This part takes a servo motor's torque, 14.3 N m at peak and up to 4,500 rpm, into a robot joint's reducer. Distances run forward from the shaft's shoulder, where it seats.

- **Shaft:** nose 18.98 mm in diameter and 36 mm long, with an M6 thread in its end. A 6 mm key, 14 long with round ends, has its middle at 8 mm and stands 2.5 mm proud. The shoulder is 22.5 mm across.
- **Planets:** evenly spaced, from 80 to 91 mm. They need ten straight teeth, module 1.5, 20 degrees, shift +0.45, tip circle 18.6 mm. They are already in place when the motor is pushed in.
- **Sleeve:** bore 35 mm, turning with the part; it must be sealed to it at 7 mm.

490 N act across at 36 mm, 147 N rearward. The teeth run in lubricant and must resist wear. Yearly need: 6,000, under price pressure.

Wearing teeth on a tough core call for 16MnCr5, turned, hobbed and case-hardened. Bore and seats are ground; the teeth stay as hobbed, for the price.

The part is a 92 mm sleeve. Its 19 mm bore is 38 deep, 2 mm more than the nose, so it seats on the shoulder. From there a 6.6 mm hole runs to the tip for one long M6 screw, whose 10 mm head stays inside the 12.6 mm root circle and passes the planets. Torsion at the teeth is 39 MPa.

Full-depth teeth cover the last 12.5 mm. A 49 mm hob needs √(3.1 × 45.9) = 11.9 mm more to run out, so the 18.6 mm length starts at 64.5 mm, before the gaps do.

The 35 mm collar has a groove down to 31.5 mm, which squeezes a 2 mm O-ring by an eighth. The keyway is slotted, as a broach can't pass through the narrow hole ahead; it ends in a 25.2 mm recess, where the slotting tool runs out.

The part in build123d (millimetres):

```python
"""Pinion. The input gear of the joint's reducer, a sleeve on the shaft's nose; its origin is on its rear face, which seats on the shaft's shoulder, and forward is -z."""

import math
from build123d import *

LEAD_IN = 0.5
HOLE_LEAD = 0.3
GRIP = 0.02
CLEAR = {2: 2.4, 3: 3.4, 4: 4.5, 5: 5.5, 6: 6.6}  # ISO 273 clearance holes
NOSE_D = 19
PINION_KEY = (6, 6, 14, 3.5, 2.8, -12)
PINION_L, PINION_COLLAR_D, PINION_COLLAR_L, PINION_BEVEL = 92, 35, 15, 3
RING_AT = 7
RING_GROOVE_W = 3.15
RING_ID = 31.5
PINION_NECK_D, PINION_NECK_W = 27, 2.5
STEP_1_D, STEP_1_END, STEP_2_D, STEP_2_END, CONE_END, CONE_FOOT_R, CONE_CROWN_R = 28, 42, 26, 60, 64.5, 3, 1.5
MODULE = 1.5
TEETH = 10
TIP_D = 18.6
PRESSURE_ANGLE = 20
FACE_W = 12.5
HOB_D = 49
SHIFT = 0.45  # enough that the hob doesn't undercut ten teeth; the tips are topped
ROOT_D = MODULE * (TEETH - 2.5 + 2 * SHIFT)
PINION_BORE_L, CHIP_ROOM_AT, CHIP_ROOM_W, CHIP_ROOM_D = 38, 13, 2.5, 25.2
BOLT_M = 6
HANGING = (Align.CENTER, Align.CENTER, Align.MAX)


def polar(radius, degrees):
    return radius * math.cos(math.radians(degrees)), radius * math.sin(math.radians(degrees))


def profile(points, plane=Plane.XZ):
    """A closed sketch through points; a third number rounds that corner."""
    with BuildSketch(plane) as sketch:
        with BuildLine():
            Polyline(*[p[:2] for p in points], close=True)
        make_face()
        for u, v, radius in (p for p in points if len(p) == 3):
            fillet(sketch.vertices().sort_by_distance((u, v, 0))[0], radius)
    return sketch.sketch


def mouths(spots, mouth, floor, plane):
    return Locations(*[plane.location * Location((x, y, mouth), (180 * (floor > mouth), 0, 0)) for x, y in spots])


def drill(spots, d, mouth, floor, lead=0, plane=Plane.XY):
    """Plain holes from the height mouth to floor, with a countersunk lead-in."""
    with mouths(spots, mouth, floor, plane):
        Cylinder(d / 2, abs(floor - mouth), align=HANGING, mode=Mode.SUBTRACT)
        if lead:
            Cone(d / 2, d / 2 + lead, lead, align=HANGING, mode=Mode.SUBTRACT)


def tube(outer, inner, length):
    with BuildPart() as part:
        with BuildSketch():
            Circle(outer / 2)
            Circle(inner / 2, mode=Mode.SUBTRACT)
        extrude(amount=length)
    return part.part


def bore_mouth(d, face, way):
    """The turned lead-in of a bore that runs in from face, toward +z or -z."""
    return [(d / 2 + LEAD_IN, face), (d / 2, face + way * LEAD_IN)]


def keyed_bore(d, key):
    """A bore with its keyway at the top."""
    with BuildSketch() as sketch:
        Circle(d / 2)
        Rectangle(key[0] + GRIP, d / 2 + key[4], align=(Align.CENTER, Align.MIN))
    return sketch.sketch


PINION_LINE = [(TIP_D / 2 - LEAD_IN, -PINION_L), (TIP_D / 2, LEAD_IN - PINION_L), (TIP_D / 2, -CONE_END, CONE_FOOT_R), (STEP_2_D / 2, -STEP_2_END, CONE_CROWN_R),
               (STEP_2_D / 2, -STEP_1_END), (STEP_1_D / 2 - HOLE_LEAD, -STEP_1_END), (STEP_1_D / 2, HOLE_LEAD - STEP_1_END), (STEP_1_D / 2, -PINION_COLLAR_L - PINION_BEVEL),
               (PINION_COLLAR_D / 2 - PINION_BEVEL, -PINION_COLLAR_L - PINION_BEVEL), (PINION_COLLAR_D / 2, -PINION_COLLAR_L),
               (PINION_COLLAR_D / 2, -LEAD_IN), (PINION_COLLAR_D / 2 - LEAD_IN, 0)]
PINION_BORE = [*bore_mouth(NOSE_D, 0, -1), (NOSE_D / 2, -PINION_BORE_L), (CLEAR[BOLT_M] / 2, -PINION_BORE_L)]
PINION_GROOVES = [(PINION_NECK_D, -PINION_COLLAR_L - PINION_BEVEL - PINION_NECK_W, PINION_NECK_W), (RING_ID, -RING_AT - RING_GROOVE_W / 2, RING_GROOVE_W)]
FACE_END = FACE_W - PINION_L
RUN_OUT = [(math.sqrt(rise * (HOB_D - rise)), rise) for rise in (((TIP_D - ROOT_D) / 2 + 0.1) * (k / 6) ** 2 for k in range(7))]


def tooth_gap(z, rise=0):
    """The gap that the hob generates between two involute teeth, on the x axis; rise lifts the hob off the root."""
    pitch, angle, shift = MODULE * TEETH / 2, math.radians(PRESSURE_ANGLE), SHIFT + rise / MODULE
    base = pitch * math.cos(angle)
    start = math.hypot(base, pitch * math.sin(angle) + (shift - 1) * MODULE / math.sin(angle))
    end = max(TIP_D / 2, start) + 0.2

    def flank(r):
        involute = [math.tan(a) - a for a in (math.acos(base / r), angle)]
        return polar(r, math.degrees((math.pi / 2 - 2 * shift * math.tan(angle)) / TEETH + involute[0] - involute[1]))

    foot, top = flank(start), flank(end)
    with BuildSketch(Plane.XY.offset(z)) as sketch:
        with BuildLine():
            ThreePointArc(foot, flank((start + end) / 2), top)
            Polyline(top, (end + 1, 0))
            mirror(about=Plane.XZ)
            ThreePointArc(foot, (ROOT_D / 2 + rise, 0), (foot[0], -foot[1]))
        make_face()
    return sketch.sketch


with BuildPart() as gap:
    extrude(tooth_gap(-PINION_L), amount=FACE_W)
    loft([tooth_gap(FACE_END + behind, rise) for behind, rise in RUN_OUT])
with BuildPart() as part:
    revolve(profile([(CLEAR[BOLT_M] / 2, -PINION_L), *PINION_LINE, *PINION_BORE]), Axis.Z)
    for d, start, width in PINION_GROOVES:
        with Locations((0, 0, start)):
            add(tube(2 * PINION_COLLAR_D, d, width), mode=Mode.SUBTRACT)
    drill([(0, 0)], CHIP_ROOM_D, -CHIP_ROOM_AT, -CHIP_ROOM_AT - CHIP_ROOM_W)  # the slotting tool runs out here
    extrude(keyed_bore(NOSE_D, PINION_KEY), amount=-CHIP_ROOM_AT, mode=Mode.SUBTRACT)
    with PolarLocations(0, TEETH):
        add(gap.part, mode=Mode.SUBTRACT)

result = part.part
```
